Behind a splicer's sleeve oven, a fold-out rest takes the hot joint while it cools.

- Datum: the pivot line, level and across the oven.
- Pivots: 3 mm shoulder pins in the oven's end lugs, whose outer faces are 120 mm apart. A wave washer on each pin presses with 20 N; the pin's shoulder length will be made to suit this part.
- The oven's rear face is upright, 3 mm behind the datum.
- Folded, the part lies over the oven lid. The lid's roof is 10.5 mm above the datum and flat to 8.5 mm in front of it. Cable clamps flank the lid from 38.8 mm each side of centre, at the same height. They reach out over the lugs, where they are hollow up to 8.7 mm above the datum.
- Turned back by 90 degrees, it must stop by itself and hold a sleeve up to 60 mm long and 4 mm thick, at about 200 °C.
- It stays where it is put.
- Quantity: 8,000 a year.

A sleeve at 200 °C rules out common plastics, so I stamp the rack from 1.5 mm stainless 304, bend it and tumble the edges.

Folded, it is an angle: an upright leg behind the oven and a 77 mm wide lip lying on the lid, between the clamps. Turned back, the leg becomes a floor and the lip a wall. With the oven's rear face they form a gutter 7.5 mm wide, and a 60 mm sleeve lies in it along its full length.

The leg's lower edge is 3 mm from the pivot. After 90 degrees it meets the oven's rear face, so the rack stops without an extra part.

Arms 5.5 mm wide run out to ears at the lugs, with 3.2 mm holes for the 3 mm pins. With friction of 0.2, the two washers hold at least 2 x 20 x 0.2 x 2.1 = 17 N·mm. The rack's 24 g needs about 2 N·mm, so it stays put.

A pressed bead, 65 x 3 mm and 0.8 mm high, stiffens the lip.

The part in FreeCAD (millimetres):

```python
"""Cooling rack."""

import FreeCAD as App
import Part
from FreeCAD import Vector

HEAT_ROOF = 124
RACK_PIVOT, RACK_T, RACK_W, RACK_HOLE, RACK_BEAD, RACK_BEAD_Y = (92.5, 113.5), 1.5, 60, 3.2, (65, 3, 0.8), -2.3

RACK_BACK, RACK_LOW, RACK_ARM, RACK_LIP, RACK_LIP_W = 4.5 + RACK_T, 3, 5.5, 11.5, 77
RACK_EAR = [(RACK_BACK - 2 * RACK_T, RACK_LOW + RACK_ARM), (-1, RACK_LOW + RACK_ARM, 1), (-3.5, 2, 2), (-3.5, -3.5, 3), (3, -3.5, 2.5), (RACK_BACK - 2 * RACK_T, RACK_LOW)]

(length, width, rise), under = RACK_BEAD, HEAT_ROOF - RACK_PIVOT[1]
inside = RACK_BACK - RACK_T  # front face of the back strip
bend = RACK_BACK - 2 * RACK_T  # where the bends end

X, Z = Vector(1, 0, 0), Vector(0, 0, 1)


def prism(points, direction):
    """Extrude the closed outline through the points."""
    return Part.Face(Part.makePolygon(points + points[:1])).extrude(direction)


def fillet(shape, radius, *middles):
    """Round the edges that have these midpoints."""
    edges = [e for e in shape.Edges if any(e.CenterOfMass.distanceToPoint(m) < 1e-4 for m in middles)]
    return shape.makeFillet(radius, edges)


# back and lip, folded from one strip
lip = prism([
    Vector(-RACK_LIP_W / 2, y, z)
    for y, z in [
        (RACK_BACK, RACK_LOW),
        (RACK_BACK, under + RACK_T),
        (bend - RACK_LIP, under + RACK_T),
        (bend - RACK_LIP, under),
        (inside, under),
        (inside, RACK_LOW),
    ]
], X * RACK_LIP_W)
lip = fillet(lip, RACK_T, Vector(0, inside, under))
lip = fillet(lip, 2 * RACK_T, Vector(0, RACK_BACK, under + RACK_T))
lip = fillet(lip, 4, *[Vector(x, bend - RACK_LIP, under + RACK_T / 2) for x in (-RACK_LIP_W / 2, RACK_LIP_W / 2)])

# pressed bead
straight = length - width
bead = prism([
    Vector(-straight / 2, RACK_BEAD_Y - width / 2 - rise, under),
    Vector(-straight / 2, RACK_BEAD_Y + width / 2 + rise, under),
    Vector(-straight / 2, RACK_BEAD_Y + width / 2, under + rise),
    Vector(-straight / 2, RACK_BEAD_Y - width / 2, under + rise),
], X * straight)
bead_ends = []
for x, angle in [(-straight / 2, 90), (straight / 2, -90)]:
    centre = Vector(x, RACK_BEAD_Y, under)
    half_cone = Part.makeCone(width / 2 + rise, width / 2, rise, centre, Z, 180)
    bead_ends.append(half_cone.rotated(centre, Z, angle))
bead = bead.multiFuse(bead_ends).removeSplitter()
lip = lip.fuse(bead.translated(Z * RACK_T)).cut(bead)

# arms, bent forward at both ends
outer, end = RACK_W + RACK_T, bend - 0.1
arms = prism([
    Vector(x, y, RACK_LOW)
    for x, y in [
        (-outer, end),
        (-outer, RACK_BACK),
        (outer, RACK_BACK),
        (outer, end),
        (RACK_W, end),
        (RACK_W, inside),
        (-RACK_W, inside),
        (-RACK_W, end),
    ]
], Z * RACK_ARM)
arms = fillet(arms, RACK_T, *[Vector(x, inside, RACK_LOW + RACK_ARM / 2) for x in (-RACK_W, RACK_W)])
arms = fillet(arms, 2 * RACK_T, *[Vector(x, RACK_BACK, RACK_LOW + RACK_ARM / 2) for x in (-outer, outer)])

# ears; a third number rounds that corner
ear = prism([Vector(RACK_W, p[0], p[1]) for p in RACK_EAR], X * RACK_T)
for y, z, r in (p for p in RACK_EAR if len(p) == 3):
    ear = fillet(ear, r, Vector(RACK_W + RACK_T / 2, y, z))

pivot = Part.makeCylinder(RACK_HOLE / 2, 140, Vector(-70, 0, 0), X)

result = lip.multiFuse([arms, ear, ear.mirror(Vector(0, 0, 0), X)]).cut(pivot).removeSplitter()
Part.show(result)
```
